This cover closes the worm gearbox that turns a robot's tool turret, and carries one end of its output shaft. 60 a year, outdoors. Datum: the shaft's axis and the gearbox's joint face, outward positive, in mm.

- Gearbox: a round chamber of 77.2, and a motor hump that reaches 140 to one side (−x) and 66 up. Round the chamber its face reaches 42 to +x, 48 to −x and 42 down; the hump's underside lies 26.5 up. Five M3 threads, 6 deep, lie at (36, 62), (37, 25), (−26, 62), (−135, 44) and (−42, 19).
- Bearing 25 × 37 × 7: its outer face lies at +3.4. The wheel's teeth end at −6.6.
- The shaft leaves through the cover with a 28.6 collar, which widens at +5.9 to a flange of 54.
- The turret's underside turns at +13.9. A round dog, 10 across and 6 high, hangs from it at a radius of 34.
- The turret must stop after 315°: the dog swings from −45° to 270°, counted from +x toward up. The drive stalls at 37 N m.
- Grease must stay in.

Three jobs meet here: closing the box, centring the shaft and stopping the turret.

The cover is milled from 6061-T6 plate and anodised. Its plate is 5.4 mm thick, too thin for a 7 mm bearing, so a 45 mm boss reaches inward and ends 1 mm short of the wheel's teeth. A 2 mm lip outside holds the bearing in.

A pilot of 77.1 mm enters the chamber and lines the bearing up with the one in the box. Pilot and seat are cut in one set-up, so they share an axis.

The stop is a curved lug, 7.5 mm high, on the outer face at the dog's radius. The lug and the dog's width together block 45°, which leaves 315°. At stall the dog hits with 37 N m / 34 mm = 1.1 kN. The lug is 10 mm wide and about 17 mm long, so its root bends with only about 17 MPa, and no separate stop is needed.

The gearbox's five threads all sit above the shaft. With these alone, some 180 mm of joint round the belly has no screw, and there the stop's blow tips the cover and lets grease out. So the cover has two ears, 10 mm across, for two more M3 screws at (31, −31) and (−31, −31). They leave at most 70 mm of that joint between screws, and their heads clear the dog by 2 mm. The gearbox's designer is asked for two ears to match, 10 mm across and 10 mm deep from the joint face, each with an M3 thread 6 mm deep. The joint is metal on metal and goes together on flange sealant, and the bearing must be a sealed one (6805-2RS), as the hole round the collar is open.

The model, in CadQuery:

```python
"""Pan cover, drawn from the middle of the worm wheel: y points outward, and the joint face lies at y = 17.6."""

from math import asin, cos, degrees, radians, sin
import cadquery as cq

BOX_R, BOX_TOP, BOX_UNDER, BOX_Y, BOX_SPLIT = 42, 66, 26.5, 23, 17.6
BOX_REAR = -140
CHAMBER_R = 38.6
CHAMBER_Y = 12
SHAFT_SEAT = 21
STOP_R, STOP_D, STOP_H, STOP_DOG = 34, 10, 7.5, 0  # a dog on each output meets a lug on the cover
PAN_SWING = 315
CLEAR = {3: 3.4}


def polar(r, angle):
    return r * cos(radians(angle)), r * sin(radians(angle))


def across(y):
    """The workplane square to the wheel's axis at y: local (x, z), normal -y."""
    return cq.Workplane("XZ", origin=(0, y, 0))


SEAT = 37 - 0.02  # N7
EARS, EAR_D = [(31, -31), (-31, -31)], 10  # their screws clamp the joint round the belly; the gearbox needs the same two
COVER_SCREWS = [(36, 62), (37, 25), (-26, 62), (BOX_REAR + 5, 44), (-42, 19)] + EARS
STOP_RANGE = (45 - PAN_SWING, 45)

low, high = STOP_RANGE
middle = STOP_DOG - (low + high) / 2 + 180
span = 360 - (high - low) - 4 * degrees(asin(STOP_D / 2 / STOP_R))
first, last = middle - span / 2, middle + span / 2
inner, outer = STOP_R - STOP_D / 2, STOP_R + STOP_D / 2

lug = (
    across(BOX_Y)
    .moveTo(*polar(outer, first))
    .threePointArc(polar(outer, middle), polar(outer, last))
    .tangentArcPoint(polar(inner, last), relative=False)
    .threePointArc(polar(inner, middle), polar(inner, first))
    .tangentArcPoint(polar(outer, first), relative=False)
    .close()
    .extrude(-STOP_H)
)

# The round belly covers the wheel, the hump the motor.
cover = (
    across(BOX_Y)
    .moveTo(BOX_REAR + 3, BOX_TOP)
    .lineTo(BOX_R - 3, BOX_TOP)
    .tangentArcPoint((3, -3))
    .lineTo(BOX_R, 0)
    .tangentArcPoint((-BOX_R, -BOX_R))
    .lineTo(-48 + BOX_R, -BOX_R)
    .tangentArcPoint((-BOX_R, BOX_R))
    .lineTo(-48, BOX_UNDER - 8)
    .tangentArcPoint((-8, 8))
    .lineTo(BOX_REAR + 3, BOX_UNDER)
    .tangentArcPoint((-3, 3))
    .lineTo(BOX_REAR, BOX_TOP - 3)
    .tangentArcPoint((3, 3))
    .close()
    .extrude(BOX_Y - BOX_SPLIT)
)
ears = across(BOX_Y).pushPoints(EARS).circle(EAR_D / 2).extrude(BOX_Y - BOX_SPLIT)
cover = cover.union(ears)  # the cutter's radius may stay where they meet the belly
cover = cover.union(across(BOX_SPLIT).circle(CHAMBER_R - 0.05).extrude(2))  # pilot
cover = cover.union(across(BOX_SPLIT).circle(45 / 2).extrude(BOX_SPLIT - CHAMBER_Y))
cover = cover.union(lug)

# 6805 bearing
bearing = (
    cq.Workplane("XY")
    .polyline([
        (0, CHAMBER_Y),
        (SEAT / 2 + 0.5, CHAMBER_Y),
        (SEAT / 2, CHAMBER_Y + 0.5),
        (SEAT / 2, SHAFT_SEAT),
        (0, SHAFT_SEAT),
    ])
    .close()
    .revolve(360, (0, 0, 0), (0, 1, 0))
)
cover = cover.cut(bearing)
cover = cover.cut(across(BOX_Y).circle(33 / 2).extrude(2))
cover = cover.cut(across(BOX_Y).pushPoints(COVER_SCREWS).circle(CLEAR[3] / 2).extrude(6))

result = cover
```
